Holds a display down on its circuit board, from the panel in front of it.

- Datum: the display's middle, x across.
- Behind: display module, face 72×19, soldered to its board by six pins near one end only. The cushion must press the rest of it to the board.
- In front: the panel's flat inner wall, 1.4 mm from the display's face, with a viewing opening of 63×11, corners 1.
- Nothing may show in the opening, even if the part sits 0.2 mm off.
- The force must stay gentle, as the display is glass.
- It is fitted to the display before the board goes in.
- Room temperature to warm; dry.
- 3,000 pieces yearly.

Foam presses a glass display evenly where hard ribs would load it at points. Adhesive-backed sheet 2 mm thick goes into the 1.4 mm gap, so it is squeezed by 30% and still presses if the gap comes out slightly wide.

The frame measures 71 x 18 mm, 0.5 mm inside the display's edge all round. Its bars are 3.2 mm wide and leave an opening of 64.6 x 11.6 mm. That is 0.8 mm clear of the viewing opening at each end and 0.3 mm above and below, enough for a 0.2 mm error in placing.

The foam is black, so that its edge does not catch the eye. Rounded corners and one thickness suit a steel-rule die.

The model, in build123d:

```python
"""Display cushion."""

from build123d import *

CUSHION, CUSHION_W, CUSHION_T = (71, 18, 4.2), 3.2, 2  # squeezed by 30% between the display and the wall


def grown(size, by):
    return size[0] + 2 * by, size[1] + 2 * by, size[2] + by


outer = CUSHION
inner = grown(CUSHION, -CUSHION_W)
thickness = CUSHION_T

with BuildPart() as p:
    with BuildSketch():
        RectangleRounded(*outer)
        RectangleRounded(*inner, mode=Mode.SUBTRACT)
    extrude(amount=thickness)

result = p.part
```
